630 A must pass through the resin wall of a gas-filled switch, from a contact inside to a copper bar outside. The conductor is cast into the wall: resin surrounds it over 56 mm, and 3 mm stay free at each end so that both joints seat on metal. Inside, an M8 bolt reaches 10 mm into it and holds the contact; outside, an M12 bolt with a 29 mm washer reaches 16 mm in and holds a bar 40 mm wide. The gas stands at 0.4 bar, and at 2 bar in a fault, and must not leak along the bolts. Nine go into each product, 5400 a year.

I turn the stem from copper bar, 32 mm in diameter and 62 mm long, so its end face carries the whole 29 mm washer. The diameter comes from the joint, not from the current: even in the 28 mm waist the density is 630/616 = 1.0 A/mm².

The waist, 4 mm long at mid-length, keys the stem in the resin. Gas at 2 bar pushes it out with only 0.2 × 804 = 160 N. 

Both threads are blind: M8 is 12 mm deep and M12 is 20 mm deep, each drilled two pitches further for the tap. About 21 mm of solid copper remains between the drill points, so no gas can pass from one bolt hole to the other. Silver plating keeps both joints at low resistance.

The model, in CadQuery:

```python
"""Lower terminal stem."""

import math
import cadquery as cq

STEM_D = 32
LOWER_TERMINAL = -152
CONTACT_FOOT = 90
THREAD_PITCH, TAP_DRILL = {4: 0.7, 5: 0.8, 6: 1, 8: 1.25, 10: 1.5, 12: 1.75}, {4: 3.3, 5: 4.2, 6: 5, 8: 6.8, 10: 8.5, 12: 10.2}
DRILL_POINT = 140


def blind_thread(d, depth):
    """A tapped hole that runs up from the origin, drilled two pitches deeper."""
    drill = TAP_DRILL[d] / 2
    bottom = depth + 2 * THREAD_PITCH[d]
    point = bottom + drill / math.tan(math.radians(DRILL_POINT / 2))
    return (
        cq.Workplane("XZ")
        .polyline([(0, 0), (d / 2, 0), (d / 2, depth), (drill, depth), (drill, bottom), (0, point)])
        .close()
        .revolve(360, (0, 0, 0), (0, 1, 0))
    )


def cast_in_stem(d, length):
    """A cast-in stem with a waist that keys it in the resin."""
    return (
        cq.Workplane("XY")
        .circle(d / 2)
        .extrude(length / 2 - 2)
        .faces(">Z")
        .workplane()
        .circle((d - 4) / 2)
        .extrude(4)
        .faces(">Z")
        .workplane()
        .circle(d / 2)
        .extrude(length / 2 - 2)
    )


CONTACT_THREAD, BAR_THREAD = 12, 20
length = -LOWER_TERMINAL - CONTACT_FOOT
thread = 12
depth = BAR_THREAD

stem = (
    cast_in_stem(STEM_D, length)
    .cut(blind_thread(8, CONTACT_THREAD))
    .cut(blind_thread(thread, depth).rotate((0, 0, 0), (1, 0, 0), 180).translate((0, 0, length)))
)

result = stem
```
